A robot servo's output turns in two 6 × 10 × 2.5 mm ball bearings, at z = 0.3 to 2.8 and z = 14.5 to 17.0 above its lower end, and brings 3.92 N·m at stall to a horn with the standard 25-tooth spline, 5.9 across, and an M3 screw, above z = 18.3. It is driven by a hardened 12-tooth pinion of module 0.4 (profile shift +0.6), 11.2 mm away, with teeth from z = 6.9 to 11.8, in a round room of Ø18.3. Two other gears come within 3.57 mm of its axis at z = 3.25 to 4.25 and within 3.7 mm at z = 11.8 to 14.1; a magnet carrier with a Ø3.45 × 2.8 plug goes into its lower end. Make 15,000 a year, at a keen price.

Wheel, shaft and spline are one piece, so no joint between them has to carry 3.92 N·m. Turning it from bar would waste most of an 18 mm blank and leave 25 serrations to cut. Metal injection moulding gives the spline free, with a 13 mm core from below that thins the section.

The wheel has 44 teeth, Ø17.92 over the tips and 4.3 wide. They carry 3.92 / 0.0088 = 445 N, so they are hobbed and case-hardened, in 16MnCr5.

Journals of Ø6.005 are ground for a light press in the bearings, and shoulders locate both inner rings. The necks are Ø6.8, which passes the nearer gear with 0.17 mm to spare. Inside corners at the wheel and hub are rounded to R0.5 for the quench.

The M3 thread is 6 deep, and 2.6 mm of solid steel remains between its drill and the core. At the spline's root the shear is about 154 MPa at stall. A Ø3.5 bore takes the plug.

The part in FreeCAD (millimetres):

```python
"""Output shaft."""

import FreeCAD as App
import Part
from FreeCAD import Vector
from math import acos, cos, pi, radians, sin, tan

WIDTH = 20
BOSS_Z = 43.9
LEAD_IN = 0.3  # at the mouths of seats and bores
PRESSURE_ANGLE = 20
BACKLASH = 0.02


class Gear:
    def __init__(self, module, teeth, shift, backlash, topping=0):  # topping: modules turned off the tips, to leave them a land
        self.module, self.teeth, self.shift, self.backlash, self.topping = module, teeth, shift, backlash, topping


OUTPUT_WHEEL = Gear(0.4, 44, -0.6, BACKLASH)
DECK_Z = 28.4
SPLINE_TEETH, SPLINE_D, SPLINE_ROOT_D, SPLINE_TOP, SPLINE_CHAMFER = 25, 5.9, 5.25, 48.2, 0.55
SPLINE_Z, SPLINE_RUN_OUT = BOSS_Z, 1  # the grooves rise out of the shaft above the bearing's journal
M3 = 3
M3_DRILL = 2.5
HORN_THREAD_L = 6
HORN_DRILL_L = 7
HORN_SINK_D = 3.8
SHAFT_Z, NECK_D, HUB_D, HUB_Z = 25.6, 6.8, 10, 30.6
SHAFT_L = SPLINE_TOP - SHAFT_Z
OUTPUT_WHEEL_Z, OUTPUT_WHEEL_T, TOOTH_BREAK, SHAFT_FILLET = 32.8, 4.3, 0.2, 0.5
PLUG_D = 3.5
PLUG_BORE_L = 3.6
CORE_D, CORE_L, CORE_DRAFT = 3.3, 13, 1  # the shaft is metal injection moulded with its spline, and cored out from below
BEARING_BORE = 6
BEARING_W = 2.5
BEARING_TIGHT = 0.005
HIGH_BEARING_Z = 40.1
UP = Vector(0, 0, 1)
DOWN = Vector(0, 0, -1)


def mouth(part, d, z):
    """The round edges of diameter d at height z."""
    return [e for e in part.Edges if isinstance(e.Curve, Part.Circle) and abs(e.Curve.Radius - d / 2) < 1e-6 and abs(e.Curve.Center.z - z) < 1e-6]


def tip_d(gear):
    return gear.module * (gear.teeth + 2 + 2 * (gear.shift - gear.topping))


def root_d(gear):
    return gear.module * (gear.teeth - 2.5 + 2 * gear.shift)


def tooth_points(gear, inside_d, outside_d):
    """For each tooth the points of its two involute flanks between two diameters, in order round the gear; a tooth stands on +x."""
    involute = lambda a: tan(a) - a
    pressure, pitch_r = radians(PRESSURE_ANGLE), gear.module * gear.teeth / 2
    base_r = pitch_r * cos(pressure)
    thickness = gear.module * (pi / 2 + 2 * gear.shift * tan(pressure)) - gear.backlash
    half = lambda r: thickness / (2 * pitch_r) + involute(pressure) - involute(acos(min(1, base_r / r)))
    flank = [(inside_d + (outside_d - inside_d) * k / 4) / 2 for k in range(5)]
    polar = lambda r, a: Vector(r * cos(a), r * sin(a), 0)
    return [([polar(r, a - half(r)) for r in flank], [polar(r, a + half(r)) for r in reversed(flank)]) for a in (2 * pi * k / gear.teeth for k in range(gear.teeth))]


def round_arc(start, end, d):
    """The short arc between two points of the circle of diameter d about the origin."""
    return Part.Arc(start, (start + end).normalize() * (d / 2), end)


def toothed(gear, inside_d, outside_d):
    teeth = tooth_points(gear, inside_d, outside_d)
    arcs = []
    for (rising, falling), (following, _) in zip(teeth, teeth[1:] + teeth[:1]):
        arcs += [
            Part.Arc(*rising[:3]),
            Part.Arc(*rising[2:]),
            round_arc(rising[-1], falling[0], outside_d),
            Part.Arc(*falling[:3]),
            Part.Arc(*falling[2:]),
            round_arc(falling[-1], following[0], inside_d),
        ]
    return Part.Face(Part.Wire([arc.toShape() for arc in arcs]))


def gear_outline(gear):
    """It reaches just past the tips, which are the blank's."""
    return toothed(gear, root_d(gear), tip_d(gear) + 0.02)


def turned(profile):
    """The section (r, z) of a turned piece, ready to revolve about z."""
    points = [Vector(r, 0, z) for r, z in profile]
    return Part.Face(Part.makePolygon(points + points[:1]))


def shaft_profile():
    """The output shaft's outside (r, z), from its lower end up."""
    journal, neck, hub, tip, spline = (BEARING_BORE + BEARING_TIGHT) / 2, NECK_D / 2, HUB_D / 2, tip_d(OUTPUT_WHEEL) / 2, SPLINE_D / 2
    wheel_top = OUTPUT_WHEEL_Z + OUTPUT_WHEEL_T
    points = [(journal - LEAD_IN, SHAFT_Z), (journal, SHAFT_Z + LEAD_IN), (journal, DECK_Z), (neck, DECK_Z), (neck, HUB_Z), (hub, HUB_Z), (hub, OUTPUT_WHEEL_Z),
              (tip - TOOTH_BREAK, OUTPUT_WHEEL_Z), (tip, OUTPUT_WHEEL_Z + TOOTH_BREAK), (tip, wheel_top - TOOTH_BREAK), (tip - TOOTH_BREAK, wheel_top),
              (neck, wheel_top), (neck, HIGH_BEARING_Z), (journal, HIGH_BEARING_Z), (journal, HIGH_BEARING_Z + BEARING_W),
              (spline, SPLINE_Z - SPLINE_RUN_OUT), (spline, SPLINE_TOP - SPLINE_CHAMFER), (spline - SPLINE_CHAMFER, SPLINE_TOP)]
    return [(r, z - SHAFT_Z) for r, z in points]


def shaft_corners():
    """The inside corners (r, z) that are rounded for the quench."""
    return [(d / 2, z - SHAFT_Z) for d, z in ((NECK_D, HUB_Z), (HUB_D, OUTPUT_WHEEL_Z), (NECK_D, OUTPUT_WHEEL_Z + OUTPUT_WHEEL_T))]


def spline_groove():
    """One V groove on +x, at full depth from z = 0 up, with its run-out below."""
    root, depth = SPLINE_ROOT_D / 2, (SPLINE_D - SPLINE_ROOT_D) / 2
    reach = 1.1 * depth  # just clear of the shaft
    corners = [Vector(root, 0, 0), Vector(root + reach, -reach, 0), Vector(root + reach, reach, 0)]
    section = Part.Face(Part.makePolygon(corners + corners[:1]))
    groove = section.extrude(Vector(0, 0, SPLINE_TOP - SPLINE_Z))
    return groove.fuse(section.extrude(Vector(depth, 0, -SPLINE_RUN_OUT)))


def splined_shaft(profile):
    """The shaft as it is moulded: the profile (r, z) with its rounded corners, the spline and the core from below."""
    section = turned([(0, 0), *profile, (0, SHAFT_L)])
    serration = spline_groove().translated(Vector(0, 0, SPLINE_Z - SHAFT_Z))
    shaft = section.revolve(Vector(0, 0, 0), UP, 360)
    shaft = shaft.makeFillet(SHAFT_FILLET, [edge for r, z in shaft_corners() for edge in mouth(shaft, 2 * r, z)])
    shaft = shaft.cut([serration.rotated(Vector(0, 0, 0), UP, 360 * k / SPLINE_TEETH) for k in range(SPLINE_TEETH)])
    core_top = CORE_D / 2 - CORE_L * tan(radians(CORE_DRAFT))
    core = Part.makeCone(CORE_D / 2, core_top, CORE_L)
    core = core.makeFillet(SHAFT_FILLET, mouth(core, 2 * core_top, CORE_L))
    return shaft.cut(core)


blank, teeth = splined_shaft(shaft_profile()), gear_outline(OUTPUT_WHEEL)
# turned by two grooves, the blank's seam lies in a gap between teeth
shaft = blank.rotated(Vector(0, 0, 0), UP, 2 * 360 / SPLINE_TEETH)

wheel_base = Vector(0, 0, OUTPUT_WHEEL_Z - SHAFT_Z)
gaps = Part.makeCylinder(WIDTH / 2, OUTPUT_WHEEL_T, wheel_base)
gaps = gaps.cut(teeth.translated(wheel_base).extrude(Vector(0, 0, OUTPUT_WHEEL_T)))
shaft = shaft.cut(gaps)

# for the horn screw
top = Vector(0, 0, SHAFT_L)
shaft = shaft.cut(Part.makeCylinder(M3 / 2, HORN_THREAD_L, top, DOWN))
shaft = shaft.cut(Part.makeCone(HORN_SINK_D / 2, 0, HORN_SINK_D / 2, top, DOWN))
shaft = shaft.cut(Part.makeCylinder(M3_DRILL / 2, HORN_DRILL_L, top, DOWN))

shaft = shaft.cut(Part.makeCylinder(PLUG_D / 2, PLUG_BORE_L))  # for the magnet holder
shaft = shaft.makeChamfer(LEAD_IN, mouth(shaft, PLUG_D, 0))

result = shaft
Part.show(result)
```
